Behind the drive face of an indoor toy cube, this part holds the gear motor and the controller board and closes four roller bearings from behind; 30,000 a year. From the cube's middle, with z toward the drive face and x along the rollers: 2 mm axles at y=±9.3, z=22.5 mm bear at x=−15.25 and 11.35 with 25 N inward each, and the rollers reach back to z=17; the cap's strip lies at z=20, with screw holes at x=−12, −3, 8.2 and 1.6 mm dowels at x=−7.5, 2.6; the 12 x 10 mm motor faces x=8.8 on the axis y=0, z=9.54, with a 4 mm boss and M1.6 threads at y=±4.5, and twists with up to 0.17 N m; the board seats at z=3.5 over holes at x,y=(−10.8, 10.8) and (6.8, −10.8). A gear turns beyond x=12.8, its hub beyond 10.8.

Everything hangs on one 1.4 mm plate between motor and rollers, 1 mm clear of the rollers. It is moulded in ABS, which takes thread-forming screws; two slides form the motor's wall from both sides.

Four posts rise to the axles and end in half-bores of 2.2 mm. At each end a beam joins two posts and a gusset runs on to the nearest screw boss, so 50 N does not have to bend the plate alone.

The dowel holes are 1.9 mm wide with three flats that touch a 1.6 mm dowel. They take up the play, and give if the dowel is thick.

The motor's wall, 1.4 mm thick, pilots the boss with 0.05 mm of play. Its two screws, 9 mm apart, take 0.17 / 0.009 = 19 N each way, and cheeks stand beside the gearbox. Two bosses hold the board 1 mm behind the motor.

CAD program (CadQuery, mm):

```python
"""Carrier. Holds motor and controller, and closes the cap's four journals from behind."""

import math
import cadquery as cq

DRAFT = 1
PLAY = 0.05
FIT = 0.1  # the dowel holes' flats are rooted this deep in the wall
LEAD = 0.3  # lead-in chamfers
ROLLER_OFF = 9.3
ROLLER_DEPTH = 22.5
WINDOW_X = (-14.4, 10.5)
STRIP_UNDER = 20
JOURNAL_L = 1.7
JOURNAL_PLAY = 0.2
AXLE_D = 2
SCREW_XS = (-12, -3, 8.2)
SCREW_L = 5
PILOT_D = 1.65
DOWEL_XS = (-7.5, 2.6)
DOWEL_D = 1.6
DOWEL_HOLE_D = 1.9
JOURNAL_XS = (WINDOW_X[0] - JOURNAL_L / 2, WINDOW_X[1] + JOURNAL_L / 2)
MODULE, GEAR_TEETH, PINION_TEETH = 0.55, 49, 9
CENTRES = MODULE * (GEAR_TEETH + PINION_TEETH) / 2
MOTOR_DEPTH = ROLLER_DEPTH - math.sqrt(CENTRES**2 - ROLLER_OFF**2)
MOTOR_W = 12
MOTOR_H = 10
MOTOR_BOSS_D = 4
MOTOR_X = 8.8
MOTOR_SCREW_OFF = 4.5
MOTOR_SCREW_D = 1.6
PLATE_T, PLATE_HALF, POST_W, BOSS_D, WEB_T, GUSSET_W = 1.4, 15, 6.2, 4.4, 1, 3.2
MOUNT_T, MOUNT_HALF, MOUNT_OVER, CHEEK_L, CHEEK_H = 1.4, 7.6, 3.6, 8, 5
PLATE_BACK = MOTOR_DEPTH + MOTOR_H / 2 + PLAY
PLATE_FRONT = PLATE_BACK + PLATE_T
CONTROL_DEPTH = 3.5
CONTROL_HOLES = ((-10.8, -10.8), (6.8, 10.8))


def tan(degrees):
    return math.tan(math.radians(degrees))


def turned(*points):
    """A solid of revolution about z through (radius, z) points."""
    return cq.Workplane("XZ").polyline(points).close().revolve(360, (0, 0), (0, 1))


def drafted(x0, x1, y0, y1, z0, z1, angle=DRAFT, radius=0):
    """A block that has these sizes at z0 and narrows toward z1."""
    base = cq.Sketch().rect(x1 - x0, y1 - y0)
    if radius:
        base = base.vertices().fillet(radius).reset()
    return (
        cq.Workplane("XY", origin=((x0 + x1) / 2, (y0 + y1) / 2, z0))
        .placeSketch(base)
        .extrude(z1 - z0, taper=angle)
    )


def journal():
    """The bore of a split journal along x, with a lead-in at the split; it runs in silicone grease."""
    radius = (AXLE_D + JOURNAL_PLAY) / 2
    lead_in = (
        cq.Workplane("YZ")
        .polyline([(radius + 0.15, 0), (0.9 * radius, 0.3), (-0.9 * radius, 0.3),
                   (-radius - 0.15, 0), (-0.9 * radius, -0.3), (0.9 * radius, -0.3)])
        .close()
        .extrude(JOURNAL_L, both=True)
    )
    return cq.Workplane("YZ").circle(radius).extrude(JOURNAL_L, both=True).union(lead_in)


top = MOTOR_DEPTH - MOUNT_OVER
carrier = drafted(WINDOW_X[0] - JOURNAL_L - 0.2, WINDOW_X[1] + JOURNAL_L + 0.2, -PLATE_HALF, PLATE_HALF, PLATE_BACK, PLATE_FRONT, radius=1.5)

grow = (ROLLER_DEPTH - PLATE_FRONT) * tan(DRAFT / 2)
post = drafted(-JOURNAL_L / 2, JOURNAL_L / 2, -POST_W / 2 - grow, POST_W / 2 + grow, PLATE_FRONT, ROLLER_DEPTH, 0.6)
post = post.cut(journal().translate((0, 0, ROLLER_DEPTH)))
for x in JOURNAL_XS:
    for y in (ROLLER_OFF, -ROLLER_OFF):
        carrier = carrier.union(post.translate((x, y, 0)))

for x, screw in zip(JOURNAL_XS, (SCREW_XS[0], SCREW_XS[-1])):  # a beam takes each pair of posts' load to the nearest screw
    carrier = carrier.union(drafted(x - JOURNAL_L / 2, x + JOURNAL_L / 2, -ROLLER_OFF, ROLLER_OFF, PLATE_FRONT, STRIP_UNDER, 0.6))
    carrier = carrier.union(drafted(*sorted((x, screw)), -GUSSET_W / 2, GUSSET_W / 2, PLATE_FRONT, STRIP_UNDER))
carrier = carrier.union(drafted(SCREW_XS[0], SCREW_XS[-1], -WEB_T / 2 - 0.1, WEB_T / 2 + 0.1, PLATE_FRONT, STRIP_UNDER))

for xs, outer, inner in ((SCREW_XS, BOSS_D / 2, PILOT_D / 2), (DOWEL_XS, DOWEL_HOLE_D / 2 + WEB_T, DOWEL_HOLE_D / 2)):
    boss = turned((0, PLATE_FRONT), (outer + 0.1, PLATE_FRONT), (outer, STRIP_UNDER), (0, STRIP_UNDER))
    hole = turned((0, PLATE_BACK), (inner - PLAY, PLATE_BACK), (inner, STRIP_UNDER - LEAD), (inner + LEAD, STRIP_UNDER), (0, STRIP_UNDER))
    for x in xs:
        carrier = carrier.union(boss.translate((x, 0, 0))).cut(hole.translate((x, 0, 0)))

# the flats
flats_h = STRIP_UNDER - 2 * LEAD - PLATE_BACK
flats = (
    cq.Workplane("XY", origin=(0, 0, PLATE_BACK))
    .circle(DOWEL_HOLE_D / 2 + FIT)
    .extrude(flats_h)
    .cut(
        cq.Workplane("XY", origin=(0, 0, PLATE_BACK))
        .polygon(3, DOWEL_D / math.cos(math.pi / 3))
        .extrude(flats_h)
    )
)
for x in DOWEL_XS:
    carrier = carrier.union(flats.translate((x, 0, 0)))

# the motor's wall
lean = (PLATE_BACK - top) * tan(2 * DRAFT)
mount = (
    cq.Workplane("YZ", origin=(MOTOR_X, 0, 0))
    .polyline([(-MOUNT_HALF, PLATE_BACK), (lean - MOUNT_HALF, top), (MOUNT_HALF - lean, top), (MOUNT_HALF, PLATE_BACK)])
    .close()
    .pushPoints([(0, MOTOR_DEPTH)])
    .circle((MOTOR_BOSS_D + PLAY) / 2)  # pilots the motor's boss
    .pushPoints([(-MOTOR_SCREW_OFF, MOTOR_DEPTH), (MOTOR_SCREW_OFF, MOTOR_DEPTH)])
    .circle(MOTOR_SCREW_D / 2 + 0.1)
    .extrude(MOUNT_T)
)
lead_cone = cq.Solid.makeCone(
    MOTOR_BOSS_D / 2 + LEAD, MOTOR_BOSS_D / 2 - LEAD, 2 * LEAD,
    cq.Vector(MOTOR_X, 0, MOTOR_DEPTH), cq.Vector(1, 0, 0),
)
carrier = carrier.union(mount).cut(cq.Workplane(obj=lead_cone))

for y0, y1 in ((MOTOR_W / 2 + 0.1, MOUNT_HALF - 0.2), (0.2 - MOUNT_HALF, -MOTOR_W / 2 - 0.1)):  # cheeks beside the gearbox
    cheek = drafted(MOTOR_X - CHEEK_L, MOTOR_X + MOUNT_T / 2, y0, y1, PLATE_BACK, PLATE_BACK + CHEEK_H)
    carrier = carrier.union(cheek.mirror("XY", (0, 0, PLATE_BACK)))

pilot, deep = PILOT_D / 2, CONTROL_DEPTH + SCREW_L
boss = turned((0, CONTROL_DEPTH), (BOSS_D / 2, CONTROL_DEPTH), (BOSS_D / 2 + 0.2, PLATE_BACK), (0, PLATE_BACK))
hole = turned((0, CONTROL_DEPTH), (pilot + LEAD, CONTROL_DEPTH), (pilot, CONTROL_DEPTH + LEAD), (pilot - PLAY, deep), (pilot + 0.2, deep),
              (pilot + 0.4, PLATE_FRONT), (0, PLATE_FRONT))
for x, y in CONTROL_HOLES:
    carrier = carrier.union(boss.translate((x, -y, 0))).cut(hole.translate((x, -y, 0)))

result = carrier
```
